Housing for the electronics of a reel trolley, 30 a year, without tooling money. Datum: the middle of a 20 mm wide rail's top face, x along the rail, y outward, z up.
- Stands on the rail, held by M5 nuts that slide in its groove.
- Drum flange: 300 mm diameter, axis at y = -165, z = 160.
- Handle uprights: 20 mm diameter, at x = ±120, y = -20. Cage posts: inner faces at x = ±140.
- Circuit board: 150 x 64 x 1.6 mm, six M3 screws at 70 mm pitch in two rows 54 mm apart; plugs stand 5 mm high.
- Outer side: a removable flat 3 mm cover, whose switch, inlet and dimmer reach 30 mm in.
- Four leads enter from above through M12 glands.
- Closed against rain and wash-down; the cover comes off for service many times.

The shape wants a sealing rim, feet and board posts in one watertight piece. A mould is ruled out, and a bought box would need feet and holes added. So it is sintered in PA12 and painted, because the sintered wall is slightly porous.

The shell is 200 x 100 x 56 mm with 3 mm walls. Its back clears the drum flange by about 9 mm. In depth, the cover's parts end 26 mm above the back and the board's plugs at about 16, which leaves 10 mm for wires.

Round the mouth runs a rim 12 mm wide and 8 thick. A groove 4 mm wide and 2 deep takes a 3 mm foam ring, which the cover squeezes by a third. The eight holes for threaded inserts lie outside that groove, so the screws can't leak inward. Six posts take inserts for the board, since threads in bare nylon would wear out.

Two lugs, 6 mm thick, stand on the rail outside the sealed room, with holes 224 mm apart.

CAD program (CadQuery, mm):

```python
"""Control box.

The origin is the middle of the back's outer face, which lies at y = -18, z = 50 from the brief's datum.
Here z points outward, y up, and x against the brief's x.
"""

import cadquery as cq

SIDES = (-1, 1)
CLEAR = {2: 2.2, 3: 3.4, 4: 4.5, 5: 5.5, 6: 6.6, 8: 9, 10: 11}  # ISO 273 medium
BAR = 20
CAGE_L = 480
POST_YS = (BAR / 2, CAGE_L - BAR / 2)
BOX_W, BOX_H, BOX_DEEP, BOX_T, BOX_R, BOX_Y = 200, 100, 56, 3, 8, 452
BOX_RIM_W = 12
BOX_RIM_T = 8
COVER_SCREW_OUT = 7
COVER_SCREW_X = 80
GASKET_OUT = 1
GASKET_GROOVE = (4, 2)
BOX_SCREW_X, BOX_LUG_W, BOX_LUG_T, INSERT_D = 112, 18, 6, 4
GLAND_XS, GLAND_DEEP, GLAND_HOLE = (60, 25, -10, -45), 31, 12.3
CONTROL_PITCH = (70, 54)
CONTROL_Y = -6
BOARD_BOSS_D = 9
BOARD_BOSS_H = 9
INSERT_DEEP = 5.5

CONTROL_SPOTS = [(u * CONTROL_PITCH[0], v * CONTROL_PITCH[1] / 2) for u in (-1, 0, 1) for v in SIDES]
CONTROL_SCREWS = [(x, CONTROL_Y + y) for x, y in CONTROL_SPOTS]
COVER_SCREWS = [(u * COVER_SCREW_X, v * (BOX_H / 2 + COVER_SCREW_OUT)) for u in (-1, 0, 1) for v in SIDES] + [(s * (BOX_W / 2 + COVER_SCREW_OUT), 0) for s in SIDES]
BOX_LUG_Z = POST_YS[1] - BOX_Y


def rounded_block(out, z, height):
    """A block on the level z, with its outline so far outside the walls."""
    return (
        cq.Workplane("XY", origin=(0, 0, z))
        .rect(BOX_W + 2 * out, BOX_H + 2 * out)
        .extrude(height)
        .edges("|Z")
        .fillet(BOX_R + out)
    )


def gasket_ring(width, depth):
    z = BOX_DEEP - depth
    return rounded_block(GASKET_OUT + width / 2, z, depth).cut(rounded_block(GASKET_OUT - width / 2, z, depth))


def make_control_box():
    foot = cq.Workplane("XZ", origin=(0, -BOX_H / 2, BOX_LUG_Z))
    # the lugs stand on the foot rail, outside the sealed room
    lugs = foot.slot2D(2 * BOX_SCREW_X + BOX_LUG_W, BOX_LUG_W).extrude(-BOX_LUG_T)
    bosses = cq.Workplane("XY").pushPoints(CONTROL_SCREWS).circle(BOARD_BOSS_D / 2).extrude(BOARD_BOSS_H)

    board_holes = (
        cq.Workplane("XY", origin=(0, 0, BOARD_BOSS_H))
        .pushPoints(CONTROL_SCREWS)
        .circle(INSERT_D / 2)
        .extrude(-INSERT_DEEP)
    )
    # outside the gasket
    cover_holes = (
        cq.Workplane("XY", origin=(0, 0, BOX_DEEP))
        .pushPoints(COVER_SCREWS)
        .circle(INSERT_D / 2)
        .extrude(-BOX_RIM_T)
    )
    gland_holes = (
        cq.Workplane("XZ", origin=(0, BOX_H / 2, GLAND_DEEP))
        .pushPoints([(x, 0) for x in GLAND_XS])
        .circle(GLAND_HOLE / 2)
        .extrude(BOX_T)
    )
    lug_holes = (
        cq.Workplane("XZ", origin=(0, -BOX_H / 2, BOX_LUG_Z))
        .pushPoints([(s * BOX_SCREW_X, 0) for s in SIDES])
        .circle(CLEAR[5] / 2)
        .extrude(-BOX_LUG_T)
    )

    return (
        rounded_block(0, 0, BOX_DEEP)
        .union(rounded_block(BOX_RIM_W, BOX_DEEP - BOX_RIM_T, BOX_RIM_T))
        .union(lugs)
        .cut(rounded_block(-BOX_T, BOX_T, BOX_DEEP))
        .cut(gasket_ring(*GASKET_GROOVE))
        .union(bosses)
        .cut(board_holes)
        .cut(cover_holes)
        .cut(gland_holes)
        .cut(lug_holes)
    )


result = make_control_box()
```
